The equipment in a drone's pod is reached through an opening 489 mm long in its top, and this hatch closes it flush. Measured forward from the opening's rear edge and up from its level lower edge, the pod's surface is 220 mm wide and 89 mm high as far as 324 mm, then tapers to 187 mm wide and 60 mm high at the front; M4 inserts take screws square to the surface on both sides at 39, 169, 304 and 464 mm, 9 mm up, the first three pairs in spruce rails and the last in nylon; at the rear edge a rim, 0.6 mm below the surface, stands 0.4 mm into the opening; and lips with foam lie under both ends, 1.55 mm below the outer surface in front (0.5 mm foam) and 2.65 mm behind (2 mm foam). It meets sun, rain, -20 to 45 °C and about 40 N of suction in flight, and 40 are needed a year.

The load is small, about 5 N a screw, so the surface and the seals decide the shape. A thin shell with double curvature, 40 a year, suits vacuum forming in one hollow tool. ASA stands sunlight. The sides start upright at the lower edge and curve inward above it, so the part leaves the tool without an undercut.

The wall is 1.25 mm. That leaves 0.3 mm over the front lip and 1.4 mm over the rear one, so both foams are squeezed and seal where the wall is true. But a formed wall varies, and under 1.05 mm it no longer touches the front foam. So the wall is measured along the front edge of each hatch, and a second strip of 0.5 mm foam is laid where it is thinner than 1.1 mm. The hatch is 2 mm short in front and 2.5 mm behind, which leaves 2.1 mm to the rim at the rear, and its lower edge stands 0.18 mm up, so that it drops in without rubbing.

Two round holes and six slots, all 4.5 mm wide, take the M4 screws with 0.5 mm of play for the forming tolerance. They are drilled and routed after trimming, in a jig, because a formed edge is a poor datum.

The slots and the end gaps leave room for heat. ASA grows by about 0.09 mm per metre and kelvin more than spruce. Between the screws at 39 and 304 mm that makes 1.2 mm from 20 °C to the 70 °C or so of a painted shell in the sun, and 1.0 mm down to -20 °C. Round holes alone would give only 0.5 mm, and the shell would bow or crack at them. So the slots, at 39, 169 and 464 mm, are 7 mm long along the hatch, which gives 1.5 mm each way. They lie under 12 mm washers, with the screws just snug; the pair at 304 mm is round and keeps the hatch in its place. The rear end, 302 mm from that pair, grows by 1.4 mm, and may sit 0.25 mm aft by the play in the round holes. Of the 2.1 mm to the rim that leaves over 0.4 mm for trimming; an end only 2 mm short could touch. The front end, 183 mm from the pair, grows by 0.8 mm into its 2 mm. There is still over 4 mm of foam under each end at -20 °C.

The model, in build123d:

```python
"""Hatch. x points aft and z up; the opening's rear edge is at x = -71, its lower edge at z = 358."""

import math
from build123d import *

BOND = 0.18  # how far the lower edge stands up
CLEAR = {2: 2.4, 3: 3.4, 4: 4.5, 5: 5.5, 6: 6.6}  # clearance holes
NOSE_X, NOSE_Z, NOSE_JOINT, FULL_X, HATCH_END, TAPER_X, POD_END = -708, 278, -560, -395, -71, 220, 297
BELLY_Z, SEAM_Z, TOP_Z, POD_HALF, END_HALF, POD_CORNER, POD_DRAFT = 236, 358, 447, 110, 100, 36, 3
POD_WALL = 1.25
HATCH_SCREWS_X = (-375, -240, -110)
HATCH_SCREW_Z = 367
RAIL_SCREW_X = -535
FRONT_SHORT, REAR_SHORT = 2, 2.5  # room at the ends for the hatch to grow in the sun; a rim takes 0.4 of the rear's
SLOT_L = 7  # along the hatch, which grows and shrinks more than the spruce
DOWN = (Align.CENTER, Align.CENTER, Align.MAX)
CUT = Mode.SUBTRACT
SIDES = (-1, 1)  # left, right


def sin(a):
    return math.sin(math.radians(a))


def cos(a):
    return math.cos(math.radians(a))


def tan(a):
    return math.tan(math.radians(a))


def outline(runs):
    """A face inside a closed chain of runs: two points are a line, three an arc, four a Bezier curve."""
    kinds = {2: Edge.make_line, 3: Edge.make_three_point_arc, 4: Edge.make_bezier}
    return Face(Wire([kinds[len(run)](*run) for run in runs]))


def pod_station(x, inset=0):
    """Half width, belly, seam and top of the pod at x."""
    def swell(until, power):
        run = min((x - NOSE_X - inset) / (until - NOSE_X - inset), 1)
        return (1 - (1 - run) ** power) ** (1 / power)
    taper = (POD_HALF - END_HALF) * (max(x - TAPER_X, 0) / (POD_END - TAPER_X)) ** 2
    return ((POD_HALF - inset) * swell(FULL_X, 2) - taper, NOSE_Z - (NOSE_Z - BELLY_Z - inset) * swell(NOSE_JOINT - 5, 2),
            NOSE_Z + (SEAM_Z - NOSE_Z) * swell(NOSE_JOINT - 5, 1.5), NOSE_Z + (TOP_Z - NOSE_Z - inset) * swell(FULL_X, 1.9))


def hull(half, belly, seam, top, inset=0, side=0, skirt=0):
    """A section with flat belly, round bilges, drafted sides and an elliptic top; or only what lies above (side 1) or below the seam (-1)."""
    r = POD_CORNER * math.tanh(0.8 * (half + inset) / POD_CORNER) - inset if half > 20 else 0.7 * half
    flat = half - (seam - belly) * tan(POD_DRAFT) - r * tan(45 - POD_DRAFT / 2)
    bilge = [(flat + r * sin(a), belly + r - r * cos(a)) for a in (0, 45, 90 - POD_DRAFT)]
    lower = [bilge, [bilge[-1], (half, seam)]]
    upper = [[(half, seam), (half, seam + 0.55 * (top - seam)), (0.55 * half, top), (0, top)]]
    lip = (half + skirt * tan(POD_DRAFT), seam - side * skirt)
    right = {0: lower + upper, -1: lower + [[(half, seam), lip]] * bool(skirt), 1: [[lip, (half, seam)]] * bool(skirt) + upper}[side]
    left = [[(-y, z) for y, z in run[::-1]] for run in right[::-1]]
    roof = [[right[-1][-1], left[0][0]]] if side < 0 else []
    return outline(right + roof + left + [[left[-1][-1], right[0][0]]])


def pod_section(x, inset=0, **how):
    return Plane.YZ.offset(x) * hull(*pod_station(x, inset), inset, **how)


def pod_body(x0, x1, inset=0, **how):
    """The pod between two stations: lofted where it tapers, straight between."""
    ends = [x0, *(x for x in (FULL_X, TAPER_X) if x0 < x < x1), x1]
    with BuildPart() as body:
        for a, b in zip(ends, ends[1:]):
            if a >= FULL_X and b <= TAPER_X:
                extrude(pod_section(a, inset, **how), amount=b - a, dir=(1, 0, 0))
            else:
                loft([pod_section(a + (b - a) * k / 5, inset, **how) for k in range(6)])
    return body.part


def dome_half(z, inset=0, x=0):
    """Half the pod's width at a height above the seam."""
    return pod_section(x, inset, side=1).intersect(Axis((x, 0, z), (0, 1, 0)))[0].length / 2


def on_side(x, z, side):
    """A place on the pod's flank, with its z pointing out."""
    if z < SEAM_Z:
        return Pos(x, side * (POD_HALF - (SEAM_Z - z) * tan(POD_DRAFT)), z) * Rot(-side * (90 + POD_DRAFT), 0, 0)
    normal = ((dome_half(z, x=x - 1) - dome_half(z, x=x + 1)) / 2, side, (dome_half(z - 1, x=x) - dome_half(z + 1, x=x)) / 2)
    return Plane((x, side * dome_half(z, x=x), z), x_dir=(1, -side * normal[0], 0), z_dir=normal).location


ROUND_HOLES = [on_side(HATCH_SCREWS_X[0], HATCH_SCREW_Z, s) for s in SIDES]  # they keep the hatch in its place
SLOTS = [on_side(x, HATCH_SCREW_Z, s) for s in SIDES for x in (RAIL_SCREW_X, *HATCH_SCREWS_X[1:])]  # under 12 mm washers, screws just snug

with BuildPart() as hatch:
    add(pod_body(NOSE_JOINT + FRONT_SHORT, HATCH_END - REAR_SHORT, side=1))
    with Locations((0, 0, SEAM_Z + BOND)):
        Box(2000, 400, 10, align=DOWN, mode=CUT)
    add(pod_body(NOSE_JOINT - 1, HATCH_END + 1, POD_WALL, side=1, skirt=2), mode=CUT)
    with Locations(*ROUND_HOLES):
        Cylinder(CLEAR[4] / 2, 10, mode=CUT)
    for place in SLOTS:
        with BuildSketch(Plane(place)):
            SlotOverall(SLOT_L, CLEAR[4])
        extrude(amount=5, both=True, mode=CUT)

result = hatch.part
```
